Coolant spray must stay out of a small electronics box to IP 65, and this part closes the joint between its rim and a flat 3 mm aluminium lid. From the box's centre, the rim is 116 × 156 mm outside and 5 mm wide, and grows round 30 mm bosses centred at ±52 and ±72 mm; a land 13 mm square in each corner stands 2 mm higher than the rest and carries the lid, whose M5 screws pass through it at ±50 and ±70 mm. The lid is taken off now and then for service, and 1,000 are needed a year.

The lid is thin and its screws are only in the corners, so the seal must close with little force; a stiff rubber would bow the lid between them. Soft closed-cell foam does it; open-cell foam, squeezed so little, would soak up coolant and pass it on. At 3 mm thick in a 2 mm gap it is squeezed by a third, which also takes up small errors in the rim.

It is cut from sheet with a steel-rule die, as one closed frame with no joint to leak. Along the sides it follows the 5 mm rim. At each corner it leaves out a square of 13.5 mm, half a millimetre clear of the land, and passes inside it on the boss, where it is still more than 4 mm wide.

The screws thus lie outside the sealed line, and the gasket needs no holes.

The model, in build123d:

```python
"""Resolver gasket."""

from collections import namedtuple
from build123d import *

CENTRE = (0, 0)


def corners(a, b, at=CENTRE):
    return [(at[0] + i * a, at[1] + k * b) for i, k in ((1, -1), (1, 1), (-1, 1), (-1, -1))]


Tray = namedtuple("Tray", "w h deep lid")
RESOLVER_BOX = Tray(116, 156, 58, 3)
TRAY_WALL = 5
TRAY_BOSS = 30
LAND = 13
GASKET_T = 3


def tray_bosses(t):
    return corners(t.w / 2 - 6, t.h / 2 - 6)


t = RESOLVER_BOX

with BuildPart() as gasket:
    with BuildSketch():
        Rectangle(t.w, t.h)
        Rectangle(t.w - 2 * TRAY_WALL, t.h - 2 * TRAY_WALL, mode=Mode.SUBTRACT)
        with Locations(*tray_bosses(t)):
            Circle(TRAY_BOSS / 2)
        Rectangle(t.w, t.h, mode=Mode.INTERSECT)
        with Locations(*corners(t.w / 2, t.h / 2)):
            Rectangle(2 * LAND + 1, 2 * LAND + 1, mode=Mode.SUBTRACT)
    extrude(amount=GASKET_T)

result = gasket.part
```
